We need a flag that tells a steering drive where it is. It hangs under a fixed steel ring. The steered part below carries an inductive sensor that passes beneath it at up to 43 deg/s.

Take the ring's underside as datum. The sensor's face is 7 mm below it. The sensor detects steel reliably up to 2.8 mm away and doesn't see the ring itself at 7. The ring has two M6 threads, 18 mm apart along the tangent, at 246 mm from the steering axis.

At the same height a stop block sweeps everything inside a radius of 234 mm, and switch rollers reach in to 259 mm. The drive takes its reference from the flag's edge. The place is dusty, and there is no load but the flag's own weight. 200 a year.

The flag has to fill most of a 7 mm gap without touching the sensor. At 5 mm thick it passes 2 mm over the face, inside the 2.8 that the sensor is sure of.

It must be magnetic steel, so it is laser-cut from S355 plate and painted. Cutting also gives the clean edge from which the drive counts.

Radially it is 20 mm wide, from 236 to 256 mm. That clears the stop block by 2 mm and the rollers by about 2.5. Along the tangent it is 36 mm long, so at 43 deg/s it covers the sensor for about 0.2 s.

Screw heads would use up the 2 mm gap, so both M6 holes are countersunk. The sink is 3.4 mm deep and leaves 1.6 mm of straight hole. Corners have a radius of 2.

CAD program (FreeCAD, mm):

```python
"""Home target, drawn upside down: z = 0 lies against the ring's underside, and +z points down to the sensor. x is radial, y tangential."""

import FreeCAD as App
import Part
from FreeCAD import Vector

DOWN = Vector(0, 0, -1)
CLEAR = {3: 3.4, 4: 4.5, 5: 5.5, 6: 6.6, 8: 9, 10: 11, 12: 13.5, 16: 17.5}  # ISO 273 medium
COUNTERSINK = 2.24  # ISO 10642 head, times the size


def countersunk(size, at, way, depth):
    tools = []
    top = COUNTERSINK * size / 2
    for p in at:
        tools.append(Part.makeCylinder(CLEAR[size] / 2, depth, p, way))
        tools.append(Part.makeCone(top, 1, top - 1, p, way))
    return tools


TARGET_W = 20
TARGET_L = 36
TARGET_T, TARGET_SCREW_Y = 5, 9  # it passes 2 over the sensor, which is sure of 2.8 and blind to the ring at 7

TARGET_HOLES = countersunk(6, [Vector(0, side * TARGET_SCREW_Y, TARGET_T) for side in (-1, 1)], DOWN, TARGET_T)

flag = Part.makeBox(TARGET_W, TARGET_L, TARGET_T, Vector(-TARGET_W / 2, -TARGET_L / 2, 0))
corners = [e for e in flag.Edges if e.BoundBox.ZLength > TARGET_T / 2]
flag = flag.makeFillet(2, corners)
for hole in TARGET_HOLES:
    flag = flag.cut(hole)

result = flag.removeSplitter()
Part.show(result)
```
